In a toy robot's foot, this gear takes the motor's turn and passes it on, slower, to the next gear. The datum is the pad that it turns on.

- It runs on a fixed 2 mm steel pin. A fixed boss faces it at 5.25 mm.
- Driver: 8 teeth, module 0.5, 20°, profile shift +0.35, 9.03 mm away, toothed from 0.25 to 4.75.
- Driven: 30 teeth, shift -0.35, 9.53 mm away, from 2.75 to 4.75.
- Ratios: 3.5:1 in, 3.75:1 out.
- The motor's boss, 6.1 mm across and concentric with the driver, ends level with the pad. The gear mustn't rub on it.
- About 2,500 rpm, and 7 mN m at stall.
- Quantity: 400,000 a year.

Both ratios follow from tooth counts: 28 teeth for the driver's 8, and 8 for the next gear's 30. I mould the two sets as one piece in acetal, so nothing has to be keyed, and it runs on steel with little friction.

The large set is shifted by -0.35 and the small one by +0.35, to match their mates and keep the centres standard. The small teeth carry the most: 7 mN m at 2 mm is 3.5 N, about 12 MPa over the next gear's 2 mm face.

At 14.6 mm across, the large set overlaps the motor's boss, which is as high as the pad. A thrust ring of 4.2 mm stands 0.15 mm proud round the bore, so only the ring touches the pad and the teeth pass clear of the boss.

The bore is 2.12 mm for free running. The gear is 4.7 mm long without its ring and has some 0.4 mm of end play.

CAD program (CadQuery, mm):

```python
"""First gear. z = 0 is the underside of the large teeth; the pad, with the ring resting on it, is at z = -0.15."""

import math
import cadquery as cq


def tan(degrees):
    return math.tan(math.radians(degrees))


def sin(degrees):
    return math.sin(math.radians(degrees))


def cos(degrees):
    return math.cos(math.radians(degrees))


PIN_D = 2
MODULE = 0.5
PINION_TEETH = 8
WHEEL_TEETH = (28, 30, 30)
SHIFT = 0.35
FACE = 2
THRUST_D = 4.2
RUNNING_D = PIN_D + 0.12


def teeth(count, shift):
    """Involute teeth of 20 degrees; the first points along +x."""
    pitch = MODULE * count / 2
    base, tip, root = pitch * cos(20), pitch + MODULE * (1 + shift) - 0.05 * (shift > 0), pitch - MODULE * (1.25 - shift)
    involute = lambda r: math.tan(a := math.acos(min(base / r, 1))) - a
    half = lambda r: math.degrees((MODULE * (math.pi / 2 + 2 * shift * tan(20)) - 0.02) / (2 * pitch) + involute(pitch) - involute(r))
    spot = lambda r, angle: (r * cos(angle), r * sin(angle))
    middle = base + 0.45 * (tip - base)
    outline = cq.Workplane("XY").moveTo(*spot(base, -half(base)))
    for k in range(count):
        a, following = 360 * k / count, 360 * (k + 1) / count
        outline = (
            outline.threePointArc(spot(middle, a - half(middle)), spot(tip, a - half(tip)))
            .lineTo(*spot(tip, a + half(tip)))
            .threePointArc(spot(middle, a + half(middle)), spot(base, a + half(base)))
            .lineTo(*spot(root, a + half(base)))
            .lineTo(*spot(root, following - half(base)))
        )
        if k < count - 1:
            outline = outline.lineTo(*spot(base, following - half(base)))
    return outline.close()


count = WHEEL_TEETH[0]

gear = (
    teeth(count, -SHIFT).extrude(FACE)
    .union(teeth(PINION_TEETH, SHIFT).extrude(2 * FACE + 0.7))
    .union(cq.Workplane("XY").circle(THRUST_D / 2).extrude(-0.15))
    .faces("<Z").workplane(origin=(0, 0, 0)).hole(RUNNING_D)
)

result = gear
```
